A valve stem passes through its bonnet inside a bellows, with vacuum inside and air outside. This part joins the bellows' fixed end to the bonnet and holds the stem's bush. Heights count from the bonnet's outer face.

- Bonnet: a 52 mm recess, 4 mm deep, round a 30 mm hole. The seal is a 45 × 2.5 mm O-ring.
- Standpipe ring: lies on the bonnet's face, with a 46 mm bore 1.5 mm high. Your part centres it, and it alone keeps your part down. The pipe above is 47.6 mm inside.
- Bellows: thin welded stainless diaphragms, 44 mm outside and 24 mm inside, starting at 9.5 mm.
- Bush: 24.05 mm in diameter from 0 to 8 mm, then a 22.5 mm sleeve. It enters from the vacuum side and carries 620 N sideways.

Bellows, stem and foot are replaced as one unit. Expect 150 °C and a helium leak limit of 1 × 10⁻⁹ mbar·l/s. Make 400 a year.

Every interface is round and on one axis, so the foot is turned, from 304, which welds to the bellows.

A 51.9 mm flange lies under the standpipe's ring. Its underside stands 1.85 mm above the recess's floor and squeezes the 2.5 mm O-ring by 26%. Its top stays 0.15 mm below the bonnet's face, so the ring clamps on the bonnet itself. If the foot lifts through that 0.15 mm, 20% of squeeze remains. A 45 mm land inside the O-ring backs it against the atmosphere.

Above, a 45.94 mm pilot centres the ring. The neck then narrows to 41 mm and leaves a lip 0.5 mm thick at 44 mm. Such a thin edge melts together with the diaphragm, where a solid shoulder would draw the heat away.

The 24 mm bore gives the bush a 0.05 mm press fit. It ends at a 23 mm lip, which stops the bush and lets its sleeve through.

CAD program (FreeCAD, mm):

```python
"""Bellows foot. The standpipe's ring, which it centres, holds it down on its O-ring; it comes out with bellows and stem"""

import FreeCAD as App
import Part
from FreeCAD import Vector

EDGE_BREAK = 0.5
FOOT_SEAT_D = 52
FOOT_SEAT_DEPTH = 4
RING_BORE = 46
PILOT_PLAY = 0.06
FOOT_H, FOOT_PILOT_H, FOOT_LIP_D, FOOT_PLAY, FOOT_FLOAT = 9.5, 4, 23, 0.1, 0.15
FOOT_SEAL_ID = 45
FOOT_GLAND = 1.85
BUSH_D = 24
BUSH_SEAT_L = 8
BELLOWS_OD = 44
WELD_LIP_T, WELD_NECK_D = 0.5, 41  # thin lips take the bellows' end welds


def barrel(d, z0, z1):
    """A cylinder along z."""
    return Part.makeCylinder(d / 2, abs(z1 - z0), Vector(0, 0, min(z0, z1)))


def rim(shape, d, *heights):
    """The round edges of one diameter at the given heights."""
    circles = [e for e in shape.Edges if isinstance(e.Curve, Part.Circle)]
    return [e for e in circles if abs(2 * e.Curve.Radius - d) < 0.001 and any(abs(e.Curve.Center.z - z) < 0.001 for z in heights)]


foot = barrel(FOOT_SEAL_ID, -FOOT_SEAT_DEPTH, 0).multiFuse([
    barrel(FOOT_SEAT_D - FOOT_PLAY, FOOT_GLAND - FOOT_SEAT_DEPTH, -FOOT_FLOAT),
    barrel(RING_BORE - PILOT_PLAY, -FOOT_FLOAT, FOOT_PILOT_H),
    barrel(WELD_NECK_D, FOOT_PILOT_H, FOOT_H),
    barrel(BELLOWS_OD, FOOT_H - WELD_LIP_T, FOOT_H),
]).removeSplitter()
foot = foot.cut(barrel(FOOT_LIP_D, -FOOT_SEAT_DEPTH - 1, FOOT_H + 1))
foot = foot.cut(barrel(BUSH_D, -FOOT_SEAT_DEPTH, BUSH_SEAT_L)).removeSplitter()
foot = foot.makeChamfer(EDGE_BREAK, rim(foot, RING_BORE - PILOT_PLAY, FOOT_PILOT_H) + rim(foot, BUSH_D, -FOOT_SEAT_DEPTH))

result = foot
Part.show(result)
```
